- Floor and back of a rover's front scoop, for rubble up to 5 kg.
- Datum: the tilt axis, across the rover; x forward, z up, scoop at rest, mm.
- Two side plates close its ends, with inner faces at y ±201. A 50 mm hub on each turns about the datum.
- A steel wear lip lies under the front edge, which is at (91, -52). It is 5 mm thick and reaches 30 mm back and 8 mm forward, plus teeth. Nine M4 threads at 47 mm pitch lie 10 mm behind the edge.
- A thin liner is glued on the floor, so nothing may stand proud of it.
- The floor slopes 8° down towards the lip.
- Worst load: 530 N upward on the middle tooth.
- Scraping, wet grit. Too large to tumble.
- 20 a year.

The pan has to hold rubble and back up the lip. One 4 mm sheet of 5052 with three bends makes floor, heel, back and brow, so the only seams are at the sides. The floor is 86 mm deep. The bends' inside radius is 4 mm, and rubble doesn't lodge in them as it would in sharp corners.

530 N at mid-span of 402 mm gives 53 N m if the ends are taken as hinged. The floor alone would see over 230 MPa, too much for this alloy. The steel lip is stiffer and takes nearly three quarters, which leaves about 73 MPa in the pan through the middle screw hole. The lip must therefore always be fitted when digging.

The nine holes are countersunk from above so that the liner lies flat. The cut outline gets a 0.3 mm hand-broken edge.

The model, in FreeCAD:

```python
"""Scoop pan."""

import math

import FreeCAD as App
import Part
from FreeCAD import Vector


def sin(angle):
    return math.sin(math.radians(angle))


def cos(angle):
    return math.cos(math.radians(angle))


CLEARANCE = {3: 3.4, 4: 4.5, 5: 5.5, 6: 6.6, 8: 9}
EDGE_BREAK = 0.3  # on sheet that is too large to tumble; the blank's edges are broken by hand
SCOOP_W, SCOOP_T, SCOOP_FLOOR, SCOOP_SLOPE, SCOOP_HEEL = 410, 4, 86, 8, (6, -40)
SCOOP_EDGE = (SCOOP_HEEL[0] + SCOOP_FLOOR * cos(SCOOP_SLOPE), SCOOP_HEEL[1] - SCOOP_FLOOR * sin(SCOOP_SLOPE))
SCOOP_IN = SCOOP_W / 2 - SCOOP_T
LIP_SCREW_BACK = 10
LIP_SCREW_YS = [47 * k for k in range(-4, 5)]


def outline(*points):
    """A polygon in the XZ plane; a third number rounds that corner."""
    spots = [Vector(p[0], 0, p[1]) for p in points]
    edges = []
    last = None
    first = None
    for i, p in enumerate(spots):
        radius = points[i][2] if len(points[i]) > 2 else 0
        start = end = p
        arc = None
        if radius:
            a = (spots[i - 1] - p).normalize()
            b = (spots[(i + 1) % len(spots)] - p).normalize()
            half = a.getAngle(b) / 2
            start = p + a * (radius / math.tan(half))
            end = p + b * (radius / math.tan(half))
            middle = p + (a + b).normalize() * (radius / math.sin(half) - radius)
            arc = Part.Arc(start, middle, end).toShape()
        if last is None:
            first = start
        else:
            edges.append(Part.LineSegment(last, start).toShape())
        if arc:
            edges.append(arc)
        last = end
    edges.append(Part.LineSegment(last, first).toShape())
    return Part.Face(Part.Wire(edges))


def inset(points, by):
    """A chain of lines moved to its left."""
    spots = [Vector(p[0], 0, p[1]) for p in points]
    ways = [(b - a).normalize() for a, b in zip(spots, spots[1:])]
    moved = []
    for p, a, b in zip(spots, [ways[0], *ways], [*ways, ways[-1]]):
        q = p + Vector(-a.z - b.z, 0, a.x + b.x) * (by / (1 + a.dot(b)))
        moved.append((q.x, q.z))
    return moved


def bent(points, thickness, radius):
    """The section of a sheet that lies to the left of a chain of lines, with all its bends to the left."""
    bends = [0, *[1] * (len(points) - 2), 0]
    right = [(*p, bend * (radius + thickness)) for p, bend in zip(points, bends)]
    left = [(*p, bend * radius) for p, bend in zip(inset(points, thickness), bends)]
    return outline(*right, *left[::-1])


def countersink(shape, place, spots, screw, depth):
    """For ISO 10642 heads."""
    d = CLEARANCE[screw]
    lead = (2.24 * screw - d) / 2
    bottom = -depth - 1
    profile = Part.makePolygon([
        Vector(0, 0, 0),
        Vector(d / 2 + lead, 0, 0),
        Vector(d / 2, 0, -lead),
        Vector(d / 2, 0, bottom),
        Vector(0, 0, bottom),
        Vector(0, 0, 0),
    ])
    tool = Part.Face(profile).revolve(Vector(0, 0, 0), Vector(0, 0, 1), 360)
    tools = [tool.transformed((place * App.Placement(spot, App.Rotation())).toMatrix()) for spot in spots]
    return shape.cut(tools)


def break_edges(sheet, thickness, by):
    """Chamfers the cut edges of a sheet on both faces."""
    cuts = [face for face in sheet.Faces if any(abs(edge.Length - thickness) < 0.001 for edge in face.Edges)]
    cut_edges = [edge for face in cuts for edge in face.Edges if abs(edge.Length - thickness) > 0.001]
    return sheet.makeChamfer(by, cut_edges)


SCOOP_BROW, SCOOP_BACK = (26, 57), -24
LIP_AT = App.Placement(Vector(SCOOP_EDGE[0], 0, SCOOP_EDGE[1]), App.Rotation(Vector(0, 1, 0), SCOOP_SLOPE))
LIP_SCREWS = [Vector(-LIP_SCREW_BACK, y, SCOOP_T) for y in LIP_SCREW_YS]


def make_scoop_pan():
    """About the tilt axis."""
    section = bent([SCOOP_BROW, (SCOOP_BACK, 27), (SCOOP_BACK, -19), SCOOP_HEEL, SCOOP_EDGE], SCOOP_T, 4)
    pan = section.translated(Vector(0, -SCOOP_IN, 0)).extrude(Vector(0, 2 * SCOOP_IN, 0))
    pan = break_edges(pan, SCOOP_T, EDGE_BREAK)
    return countersink(pan, LIP_AT, LIP_SCREWS, 4, SCOOP_T)


result = make_scoop_pan()
Part.show(result)
```
